Users set a timer relay from 0.5 to 10 s against this plate, which lies under a clear dial on the relay's front. All positions are from the dial's axis. The plate drops into an 18.2 x 24.5 mm recess, 0.3 mm deep and centred on the axis, and must end flush. Within 8.2 mm of the axis the recess is 0.15 mm deeper. The dial's hub needs a 9.6 mm opening, and two indicator lamps need 3.2 mm openings, 5.8 mm either side and 9.7 mm up. The pointer covers radii from 3.7 to 8.7 mm and turns 280°, evenly about the upward direction, with the delay rising in proportion. The marks must outlast handling and cleaning. 300,000 plates a year.

Marks formed in the metal can't rub off, so I strike them into soft aluminium in the die that also pierces and blanks the plate. At 0.3 mm thick it fills the recess flush. Its 17.9 x 24.2 mm outline leaves 0.15 mm all round.

Eleven ticks divide the 280° into ten steps of 28°, each worth 9.5 / 10 = 0.95 s. They are centred at a radius of 6.9 mm, well inside the pointer's reach, and lie 3.4 mm apart, far enough to judge a setting between two.

Each tick is 1.8 mm long and 0.3 mm wide at its floor, as wide as the sheet is thick. It is sunk 0.15 mm, with 45° flanks that catch the light. The metal pushed out behind stands 0.15 mm proud, in the deeper part of the recess. Just over 1 mm remains between the ticks and the hub's opening.

CAD program (build123d, mm):

```python
"""Scale plate."""

from build123d import *

SIDES = (1, -1)
HUB_HOLE = 9.6
LED_HOLE = 3.2
DIAL_TURN = 280
LEDS = [(s * 5.8, 9.7) for s in SIDES]
SCALE_W, SCALE_H, SCALE_T = 17.9, 24.2, 0.3
TICKS, TICK_L, TICK_W, TICK_R, TICK_DEPTH = 11, 1.8, 0.3, 6.9, 0.15


def plug_plane(z):
    return Plane.XY.offset(z)


def front_holes():
    with BuildSketch() as holes:
        Circle(HUB_HOLE / 2)
        with Locations(LEDS):
            Circle(LED_HOLE / 2)
    return holes.sketch


def scale_outline():
    with BuildSketch() as outline:
        RectangleRounded(SCALE_W, SCALE_H, 0.8)
        add(front_holes(), mode=Mode.SUBTRACT)
    return outline.sketch


def tick_places():
    return PolarLocations(TICK_R, TICKS, 90 - DIAL_TURN / 2, DIAL_TURN, endpoint=True)


with BuildPart() as plate:
    extrude(scale_outline(), SCALE_T)
    for level, mode in ((0, Mode.ADD), (SCALE_T, Mode.SUBTRACT)):  # ticks, sunk in the die
        with BuildSketch(plug_plane(level)), tick_places():
            Rectangle(TICK_L + 2 * TICK_DEPTH, TICK_W + 2 * TICK_DEPTH)
        extrude(amount=-TICK_DEPTH, taper=45, mode=mode)

result = plate.part
```
